A stack of four counter wheels in a micropipette, weighing about 4 g together, has to be pressed lightly upward against a ceiling so that its gears stay in mesh whichever way the instrument is held. The part that does it lies round an 8.92 mm turning sleeve, in a gap of 0.67 mm that moulding scatter can change by 0.2 mm either way, between a fixed floor with a 9 mm hole and the lowest wheel, whose flat underside runs from 9.2 to 14.1 mm in diameter and turns on it. We want at least five times the wheels' weight at the widest gap and under 1 N at the narrowest, after any number of 121 °C steam cycles, for 20,000 instruments a year.

The gap is too low for a coil, so the spring is a thin washer with a single bow, stamped from hard 301 strip, which is springy and doesn't rust in steam.

It is 13 mm across, inside the wheel's flat face, and its 9.6 mm hole clears the sleeve by 0.34 mm a side. The strip is 0.1 mm thick. The washer is drawn as fitted, 0.67 mm high, and is rolled to 1.05 mm free.

Taken as a beam with two 1.7 mm webs, it presses with 4 × 193,000 × 3.4 × 0.1³ × 0.375 / 13³ = 0.45 N. The wheels weigh 0.04 N. A gap 0.2 mm wider still leaves about 0.2 N, and one 0.2 mm narrower gives about 0.7 N, so nothing needs shimming by hand.

Pressed quite flat at assembly, it would see 6 × 193,000 × 0.1 × 0.95 / 13² = 650 MPa, which full-hard strip springs back from.

The model, in OpenSCAD:

```openscad
// Bowed washer. Drawn as fitted. It holds the wheels against the counter's ceiling, so that pinions and click spring stay in mesh.

$fn = 96;

DRAFT = 0.009;  // slope of long cores, half a degree
PLAY = 0.15;  // a side, between mouldings
COUNTER_Z = 31;
COUNTER_TOP_Z = 57.8;
POST_Y = 8.3;
WHEEL_PITCH = 5;
CARRY_H = 0.9;
DRUM_H = 3;
DRUM_TOP = CARRY_H + DRUM_H;
FINE_GEAR_H = 1;
FINE_DRUM_H = 8.2;
LEAF_H = 0.8;
TENTHS_H = DRUM_TOP + 2 * (LEAF_H + PLAY);
CLICK_H = 1.2;
FINE_Z = COUNTER_TOP_Z - CLICK_H - FINE_DRUM_H - FINE_GEAR_H;
TENTHS_Z = FINE_Z - TENTHS_H;

// the washer that keeps the wheels together
BOW_D = 13;
BOW_HOLE = 9.6;
BOW_T = 0.1;
BOW_Z = COUNTER_Z - DRAFT * POST_Y;
BOW_H = TENTHS_Z - 2 * WHEEL_PITCH - BOW_Z;
BOW_R = (pow(BOW_D / 2, 2) + pow(BOW_H - BOW_T, 2)) / (2 * (BOW_H - BOW_T));

module bowed_sheet() {
    translate([0, 0, BOW_H - BOW_T - BOW_R])
        rotate([90, 0, 0])
            linear_extrude(height = 2 * BOW_D, center = true)
                difference() {
                    circle(r = BOW_R + BOW_T, $fn = 720);
                    circle(r = BOW_R, $fn = 720);
                }
}

module washer() {
    intersection() {
        bowed_sheet();
        linear_extrude(height = 4 * BOW_H, center = true)
            difference() {
                circle(d = BOW_D);
                circle(d = BOW_HOLE);
            }
    }
}

washer();
```
